The visible strap stud of a riding spur has a core under an ornamental cap. This brief covers the core, 2,000 a year.

Heights are from the outer face of the hanger that carries it.

- Hanger: 3.06 mm thick in two leaves, with a 4.1 mm hole opening at 90° to 6 mm behind. The core must hold the leaves together and end flush at the back.
- Strap: leather 3 to 5 mm thick with a slit that passes 23 mm. It needs room between hanger and head.
- Cap: nickel silver, 20.5 mm outside and 18.68 mm inside. Its hollow is 3.4 mm deep, domed to a 22 mm radius with a 2 mm inner corner. It goes on after the core is secured, and the core must centre it.
- The strap pulls with 100 N across the neck and must not bear on the cap's thin edge.

The cap decides the head. Its body is 18.58 mm across, 0.1 mm smaller than the hollow, with the same 22 mm dome and 2 mm corner. The cap therefore centres itself and sits on the crown.

Beneath the cap's edge a steel ledge, 1 mm thick and 20.5 mm across, takes the strap. The head is 4.6 mm high, which leaves 0.2 mm between cap edge and ledge, so the cap seats on the dome first. The ledge's lower rim is rounded by 0.7 mm for the leather.

Below it a 7 mm neck, 5.5 mm long, takes 5 mm leather. The stem fills the 4.1 mm hole and is peened into the countersink while the head is still bare. At the neck's outer end, 100 N puts 550 / 6.77 = 81 MPa into the stem. S235 bar carries that, turns easily and is soft enough to peen.

The model, in CadQuery:

```python
"""Outer button."""

from math import sqrt
import cadquery as cq

strip_t = 1.52
leaf_gap = 0.02  # the button draws the leaves tight together
stem_hole_d, stem_sink_d = 4.1, 6  # the button's stem is peened and dressed flush in the back leaf
leaves_t = 2 * strip_t + leaf_gap
rim_r = 0.7
dome_r = 22
neck_d, neck_l = 7, 5.5
cap_d, cap_rim_r, cap_play = 20.5, 2, 0.1
outer_head_h, ledge_t = 4.6, 1  # the outer button's head fills its cap, and a ledge under the cap's edge takes the strap
overlay_t = 0.91


def button_shape(across, high, dome_edge_r):
    """Half of a button's section. The neck's shoulder bears on y = 0; the peened stem fills the hanger's holes and ends flush with its back."""
    r, top, sink = across / 2, neck_l + high, (stem_sink_d - stem_hole_d) / 2
    # the dome's rounded edge: its arc's centre, and where it meets the dome
    dome_y = top - dome_r
    edge_x = r - dome_edge_r
    edge_rise = sqrt((dome_r - dome_edge_r) ** 2 - edge_x**2)
    k = dome_r / (dome_r - dome_edge_r)
    return (
        cq.Workplane("XZ")
        .moveTo(0, -leaves_t)
        .lineTo(stem_sink_d / 2, -leaves_t)
        .lineTo(stem_hole_d / 2, sink - leaves_t)
        .lineTo(stem_hole_d / 2, 0)
        .lineTo(neck_d / 2, 0)
        .lineTo(neck_d / 2, neck_l)
        .lineTo(r, neck_l)
        .lineTo(r, dome_y + edge_rise)
        .tangentArcPoint((edge_x * k, dome_y + edge_rise * k), relative=False)
        .tangentArcPoint((0, top), relative=False)
        .close()
    )


ledge = cq.Workplane("XY", origin=(0, 0, neck_l)).circle(cap_d / 2).extrude(ledge_t)

button = (
    button_shape(cap_d - 2 * overlay_t - cap_play, outer_head_h, cap_rim_r)
    .revolve(360, (0, 0, 0), (0, 1, 0))
    .union(ledge)
    .edges("%CIRCLE")
    .filter(lambda e: abs(e.Center().z - neck_l) < 0.01)
    .fillet(rim_r)
)

result = button
```
